A small robot arm is bolted to a slotted table through this plate, which stays on the table when arms are exchanged. The origin is the arm's upright axis.

- Table: slots run along Y at x = ±25 and ±75 mm, for M6 screws with 10 mm heads.
- Arm's foot: 166 mm square and 20 mm high, with four M8 screws on a 135 mm square. They enter from above and reach 8.4 mm below the foot.
- The foot is pushed against 6 mm dowel pins. Its locating faces are at x = 82 (y from -58 to 58) and y = -82 (x from -52 to -28). Both begin 10 mm above the plate, as the foot is hollow below them, so the pins are 26 mm long and stand 16.5 mm out of the plate.
- A crash tilts the arm with about 350 N m for an instant.
- The whole arm is lifted by one person, so mass counts.
- Dry workshops; 1,500 a year.

The plate lies flat on the table, so the threads set its thickness, not bending. At 10 mm it takes the full 8.4 mm of the M8 screws. The crash pulls each of two screws with 350 / 0.135 / 2 = 1.3 kN, which aluminium threads of that length hold easily. In 6061 the plate weighs 1.1 kg; steel would weigh three times as much.

It is a 200 mm square, laser-cut, then drilled, tapped and reamed. The M6 holes sit over the outer slots at x = ±75. Along the slots I am free, and y = ±92 puts the screw heads 4 mm clear of the foot and 3 mm inside the plate's edge.

Three reamed holes take the pins: two at x = 85, 100 mm apart, to set the angle, and one at (-40, -85). Each centre is one pin radius outside its locating face.

The part in FreeCAD (millimetres):

```python
"""Adapter plate."""

import FreeCAD as App
import Part
from FreeCAD import Vector

CLEAR = {3: 3.4, 4: 4.5, 5: 5.5, 6: 6.6, 8: 9}


def grid(du, dv):
    return [(a * du / 2, b * dv / 2) for a, b in ((1, 1), (-1, 1), (-1, -1), (1, -1))]


PLATE_SIZE, PLATE = 200, 10
TABLE_HOLES = grid(150, 184)  # on the table's slots, 50 apart; the screws and slot nuts belong to the table
FOOT_HOLES = grid(135, 135)
DATUM, DATUM_PIN = 82, 6
SIDE_PIN = (-40, -DATUM - DATUM_PIN / 2)
DATUM_PINS = [(DATUM + DATUM_PIN / 2, y) for y in (-50, 50)] + [SIDE_PIN]


def drilled(points, d):
    """Cylinders that cut holes right through the plate."""
    return [Part.makeCylinder(d / 2, PLATE + 2, Vector(x, y, -1)) for x, y in points]


plate = Part.makeBox(PLATE_SIZE, PLATE_SIZE, PLATE, Vector(-PLATE_SIZE / 2, -PLATE_SIZE / 2, 0))
corners = [e for e in plate.Edges if e.BoundBox.ZLength > PLATE / 2]
plate = plate.makeFillet(3, corners)

table_screws = drilled(TABLE_HOLES, CLEAR[6])
foot_bolts = drilled(FOOT_HOLES, 8)
datum_pins = drilled(DATUM_PINS, DATUM_PIN)

result = plate.cut(table_screws + foot_bolts + datum_pins)
Part.show(result)
```
